- Two of these carry a condensing unit of 43 kg inside a drip tray, one under each long side; 40 a year.
- The unit's base must stay above the tray's brim, which is 58.5 mm over the tray's floor, so that a full tray doesn't wet it.
- Lengthwise positions run from the middle one of three frame rails under the tray. The first rail's middle is at -215, and both are 40 wide. The third rail begins at +260.
- The tray's end wall is at +273.
- Two M8 studs for the unit's rubber pads, 40 mm in diameter, stand on each bearer at -75 and +95.
- The compressor shakes it lightly. Leaked solvent may stand round it.

Height decides this part. A 60 mm high tube puts its top 1.5 mm over the brim, and the rubber pads add to that. Its 40 mm width matches the pads.

I saw it from 40 x 60 x 2 stainless 304 tube, 500 mm long, so that it runs from -235 to +265. It covers the first two rails and reaches 5 mm over the third. The load goes into the frame, not into thin tray sheet.

Strength is ample. One stud brings 105 N, which between the second and third rail makes 6.3 N m. On 6.2 cm³ that is 1 N/mm². The ends stay open, so that solvent runs out again.

CAD program (FreeCAD, mm):

```python
"""Unit bearer. Two of them bridge three rails of the base, and hold the main condensing unit over the tray's brim.

The tube runs along x, and the origin is its middle: 15 from the middle rail's middle toward the third rail, and 30 over the tray's floor.
"""

import FreeCAD as App
import Part
from FreeCAD import Vector

RAIL = 40
TUBE_WALL = 2
BEARER_L = 500
BEARER_H = 60


def block(length, width, z0, z1, radius):
    """Rectangular pad from z0 to z1 over the YZ plane."""
    pad = Part.makeBox(z1 - z0, length, width, Vector(z0, -length / 2, -width / 2))
    corners = [e for e in pad.Edges if e.BoundBox.XLength > (z1 - z0) / 2]
    return pad.makeFillet(radius, corners)


def box_tube(width, height, z0, z1):
    outer = block(width, height, z0, z1, 1.5 * TUBE_WALL)
    inner = block(width - 2 * TUBE_WALL, height - 2 * TUBE_WALL, z0, z1, TUBE_WALL / 2)
    return outer.cut(inner)


bearer = box_tube(RAIL, BEARER_H, -BEARER_L / 2, BEARER_L / 2)

result = bearer
Part.show(result)
```
